- The rabbit-shaped body of a pull toy for children from 12 months; 10,000 a year from a woodworking shop without moulds.
- Datum: floor below the front axle; x runs rearward.
- Two 7.94 mm axles turn freely in it, 17 mm up, at x = 0 and 73.
- The wheels' inner faces are 22.6 mm apart. A 1.6 mm washer sits inside each; leave 1 to 2 mm total side play.
- A tow-cord plug, 9.9 mm across and 14 mm long, is glued in flush with the front at x = -16.5, 30 mm up. Its inner rim is bevelled to 8.5 mm for a 118 degree drill point. Behind it lie a knot, 8 x 10 mm, and a 10 mm tail.
- Loads: 90 N forward on the plug, 150 N down on the back, drops from 850 mm.
- Chewed, and wiped damp.
- Within 160 x 160 mm and 160 g; 4 mm floor clearance; a flat 40 mm patch for a printed face; no sharp edges.

The wheels and washers leave 19.4 mm, so stock 18 mm board gives 1.4 mm of play. I choose void-free birch plywood: its crossed plies carry ears and feet pointing in different directions, and it doesn't crumble when chewed as MDF does. At about 184 cm³ it weighs about 125 g.

The outline is routed. Inside corners have a 2.2 mm radius to suit a 4 mm cutter, and both faces get a 1 mm round-over. The axle bores are 8.5 mm and stay bare, with 7.25 mm of wood below them. The feet end 5.5 mm above the floor.

The front is straight where the cord hole enters. A 10 mm seat takes the plug, and the drill's point leaves the shoulder that stops it. Behind, an 8.5 mm pocket, 24 mm long, takes the 20 mm of knot and tail. At mid-thickness this leaves 4 mm of board on each side, and over 4 mm above the front bore. Sealer and toy paint cover the outside.

The model, in FreeCAD:

```python
"""Body, lying on its side: x runs rearward from the front axle, y is the height above the floor, and z = 0 is mid-thickness."""

from math import copysign, radians, tan
import FreeCAD as App
import Part
from FreeCAD import Vector

BOARD = 18  # stock birch plywood, free of voids; its crossed plies carry the ears, and bear a child's chewing
EDGE_R = 1
TIP_R = 4
CORNER_R = 2.2  # inside corners, a little over the 4 mm cutter's radius
FOOT_R = 9
SOLE = 5.5  # the feet above the floor
CHEST_X = -16.5
CHIN, BROW, NAPE, NECK = (CHEST_X, 36), (-26.5, 88), (3, 89.5), (12.5, 70.5)
FRONT_TIP, EAR_NOTCH, REAR_TIP = (-34.5, 135), (-11.5, 97), (14, 141)
TAIL_TOP, TAIL_ROOT = (86, 75), (101, 59)
FRONT_TOE, FRONT_HEEL, REAR_TOE, REAR_HEEL = (CHEST_X, SOLE), (11, SOLE), (61, SOLE), (84, SOLE)
CURVES = [
    [CHIN, (-21, 37.5), (-30.5, 43), (-39.5, 58.5), (-34, 81), BROW],  # face
    [BROW, (-29.5, 97), (-33, 108), FRONT_TIP],  # front ear
    [FRONT_TIP, (-28, 132.5), (-23, 127.5), EAR_NOTCH],
    [EAR_NOTCH, (-8.5, 111), (-4.5, 125.5), REAR_TIP],  # rear ear
    [REAR_TIP, (14.5, 126.5), (12.5, 114.5), NAPE],
    [NAPE, (8, 83.5), NECK],  # back of the head
    [NECK, (30, 78.5), (46, 82.5), TAIL_TOP],  # back
    [TAIL_TOP, (90.5, 77), (95.5, 77.5), (104.5, 66), TAIL_ROOT],  # tail
    [TAIL_ROOT, (100.5, 47), (95.5, 31.5), REAR_HEEL],  # rump
    [REAR_TOE, (58.5, 11), (50.5, 17), (27, 18.5), FRONT_HEEL],  # belly
]
INSIDE_CORNERS = [CHIN, BROW, EAR_NOTCH, NAPE, NECK, TAIL_TOP, TAIL_ROOT]
EAR_TIPS = [FRONT_TIP, REAR_TIP]
FEET = [FRONT_TOE, FRONT_HEEL, REAR_TOE, REAR_HEEL]
WHEEL_D = 34
WHEELBASE = 73
AXLE_X, AXLE_Z = (0, WHEELBASE), WHEEL_D / 2
BORE_D = 8.5  # the axle runs dry in the board
CORD_Z = 30
SEAT_D, PLUG_L = 10, 14
POCKET_D, POCKET_L = 8.5, 24
POINT_SLOPE = tan(radians(90 - 118 / 2))  # the seat drill's point leaves the shoulder, and the plug is bevelled to lie on it
SEAT_DEPTH = PLUG_L - POINT_SLOPE * (SEAT_D - POCKET_D) / 2


def line(start, end):
    return Part.makeLine(Vector(*start), Vector(*end))


def tangent_arc(previous, end):
    """Arc that carries on smoothly from the end of the previous edge."""
    start = previous.valueAt(previous.LastParameter)
    chord = end - start
    length = chord.Length
    bisector = previous.tangentAt(previous.LastParameter) + chord * (1 / length)
    middle = start + bisector * (length / bisector.dot(bisector))
    return Part.Arc(start, middle, end).toShape()


def round_corner(before, after, radius):
    """Trim two edges back from their shared corner; return them with the fillet arc in between."""
    centre = after.valueAt(after.FirstParameter)
    turn = before.tangentAt(before.LastParameter).cross(after.tangentAt(after.FirstParameter)).z
    side = Vector(0, 0, copysign(radius, turn))
    # step to the point that lies one radius from both curves, on the inside of the turn
    for _ in range(12):
        u, v = before.Curve.parameter(centre), after.Curve.parameter(centre)
        start, end = before.valueAt(u), after.valueAt(v)
        along = before.tangentAt(u)
        start_normal, end_normal = side.cross(along), side.cross(after.tangentAt(v))
        gap = (end + end_normal) - (start + start_normal)
        centre = start + start_normal + along * (end_normal.dot(gap) / end_normal.dot(along))
    middle = centre - (start_normal + end_normal).normalize() * radius
    return (
        before.Curve.toShape(before.FirstParameter, u),
        Part.Arc(start, middle, end).toShape(),
        after.Curve.toShape(v, after.LastParameter),
    )


def body_outline():
    sides = {}  # edges from each corner to the next, by the corner they start from
    for first, second, third, *more in CURVES:
        if first == REAR_TOE:
            sides[REAR_HEEL] = [line(REAR_HEEL, REAR_TOE)]
        arcs = [Part.Arc(Vector(*first), Vector(*second), Vector(*third)).toShape()]
        for point in more:
            arcs.append(tangent_arc(arcs[-1], Vector(*point)))
        sides[first] = arcs
    sides[FRONT_HEEL] = [line(FRONT_HEEL, FRONT_TOE)]
    sides[FRONT_TOE] = [line(FRONT_TOE, CHIN)]

    order = list(sides)
    for corners, radius in (INSIDE_CORNERS, CORNER_R), (EAR_TIPS, TIP_R), (FEET, FOOT_R):
        for corner in corners:
            before, after = sides[order[order.index(corner) - 1]], sides[corner]
            before[-1], arc, after[0] = round_corner(before[-1], after[0], radius)
            sides[corner] = [arc, *after]
    return Part.Wire([edge for side in sides.values() for edge in side])


side = Part.Face(body_outline())
side.translate(Vector(0, 0, -BOARD / 2))
body = side.extrude(Vector(0, 0, BOARD))
body = body.makeFillet(EDGE_R, [edge for edge in body.Edges if edge.BoundBox.ZLength < BOARD / 2])

bores = [Part.makeCylinder(BORE_D / 2, BOARD, Vector(x, AXLE_Z, -BOARD / 2)) for x in AXLE_X]

# plug seat, shoulder and knot pocket
profile = [
    (-CORNER_R, 0), (PLUG_L + POCKET_L, 0), (PLUG_L + POCKET_L, POCKET_D / 2),
    (PLUG_L, POCKET_D / 2), (SEAT_DEPTH, SEAT_D / 2), (-CORNER_R, SEAT_D / 2),
    (-CORNER_R, 0),
]
cord_hole = Part.Face(Part.makePolygon([Vector(CHEST_X + x, CORD_Z + y, 0) for x, y in profile]))
cord_hole = cord_hole.revolve(Vector(CHEST_X, CORD_Z, 0), Vector(1, 0, 0), 360)

result = body.cut(bores).cut(cord_hole)
Part.show(result)
```
